Please design the steel member inside a robot's left forearm, 200 a year. It carries one side of a serving tray and is hidden by a plastic shell.

Datum is the elbow, where its axis meets that of the upper arm's member, a round steel tube of 22 mm with a 3 mm wall. That axis rises from the elbow, and in every 100 mm of height it runs 29 mm back and 16 mm away from the body. The angle between the two axes is 72.3°. From there your axis runs to the middle of the underside of a level steel hand plate, 26 × 62 mm, which lies 278 mm ahead, 197 mm up and 39 mm toward the body.

On the way it passes a 50 mm hole in the shell. Both ends will be welded.

The worst moment is a guest leaning on the tray's corner: 150 N, acting 463 mm ahead of the elbow, on top of 25 N of food at 323 mm. It must not stay bent afterwards.

At the elbow the two loads add up to 150 × 0.463 + 25 × 0.323 = 78 N m. A 22 × 3 mm round tube has a section modulus of 753 mm³, so it sees 103 MPa. S355 leaves a factor above three, which I want beside a weld.

The same size as the upper arm's tube makes the elbow simple. Both are mitred on the plane that halves their 72.3° angle, and the two cut faces match all round, with no fish-mouth to cut.

The axis is 343 mm long and rises at 35°. The upper end is cut level, so the hand plate lies flat on an oval about 38 mm long. The two cuts are turned against each other by 6.7° about the tube's axis, since the upper arm also leans sideways, and the forearm's 8° inward takes back only part of that; this makes the piece left-handed. Apart from the two saw cuts the tube stays as bought.

The model, in build123d:

```python
"""Left forearm core. Its origin is the elbow; z runs along the tube to the hand plate, and x is level and points away from the body."""

import math
from build123d import *

BODY_Y = 30  # the body's upright axis, on a robot that faces -y, with x to its own left and z up from the floor
FOREARM_WALL = 3
SHOULDER = (225, BODY_Y, 1196)  # middle of the armhole
ARM_LEAN, ARM_SPREAD, ARM_LENGTH, ARMHOLE_X = 16, 9, 340, -52
CUFF_X = 4
CUFF_FRONT = 62
FOREARM_RISE = 35
FOREARM_TOE_IN = 8
TRAY = (0, -392, 1048)  # middle of its rim's lower edge, level with the palms
FLANGE = 6
CORE_D = 22
CORE_WALL = 3


def arm_place(side):
    return Pos(side * SHOULDER[0], *SHOULDER[1:]) * Rot(0, side * ARM_SPREAD, 0) * Rot(-ARM_LEAN, 0, 0) * Pos(side * (FLANGE - ARMHOLE_X), 0, -ARM_LENGTH)


def forearm_place(side):
    """In the middle of the shell's 50 mm hole: z level and forward, y up."""
    return Pos((arm_place(side) * Pos(side * CUFF_X, -CUFF_FRONT, 0)).position) * Rot(0, 0, -side * FOREARM_TOE_IN) * Rot(90, 0, 0)


def way(place, direction=(0, 0, 1)):
    return (place * Pos(direction)).position - place.position


ROOT = Rot(-FOREARM_RISE, 0, 0)  # z along the forearm, in the forearm's frame
CUFF_FACE = arm_place(1).inverse() * forearm_place(1) * ROOT  # the same, in the arm's frame
PALM = TRAY[2] - forearm_place(1).position.Z
HAND_PLATE_Y = PALM - FOREARM_WALL - FLANGE
ELBOW_RUN = CUFF_FRONT / -way(CUFF_FACE).Y
FOREARM_CORE_LENGTH = ELBOW_RUN + HAND_PLATE_Y / math.sin(math.radians(FOREARM_RISE))


def core_place(side):
    return forearm_place(side) * ROOT * Pos(0, 0, -ELBOW_RUN)


def core_cuts(side):
    """The normals of the elbow and hand cuts, in a forearm core's frame."""
    upper = way(core_place(side).inverse() * arm_place(side))
    return (Vector(0, 0, 1) - upper).normalized(), way(ROOT.inverse(), (0, 1, 0))


def holes(spots, diameter):
    with Locations(*spots):
        Circle(diameter / 2, mode=Mode.SUBTRACT)


def washer(bore, outside, thickness):
    with BuildPart() as disc:
        with BuildSketch():
            Circle(outside / 2)
            holes([(0, 0)], bore)
        extrude(amount=thickness)
    return disc.part


def round_tube(length):
    return Pos(0, 0, -CORE_D) * washer(CORE_D - 2 * CORE_WALL, CORE_D, length + 2 * CORE_D)


side = 1

elbow, hand = core_cuts(side)
with BuildPart() as core:
    add(round_tube(FOREARM_CORE_LENGTH))
    split(bisect_by=Plane((0, 0, 0), z_dir=elbow))
    split(bisect_by=Plane((0, 0, FOREARM_CORE_LENGTH), z_dir=hand), keep=Keep.BOTTOM)

result = core.part
```
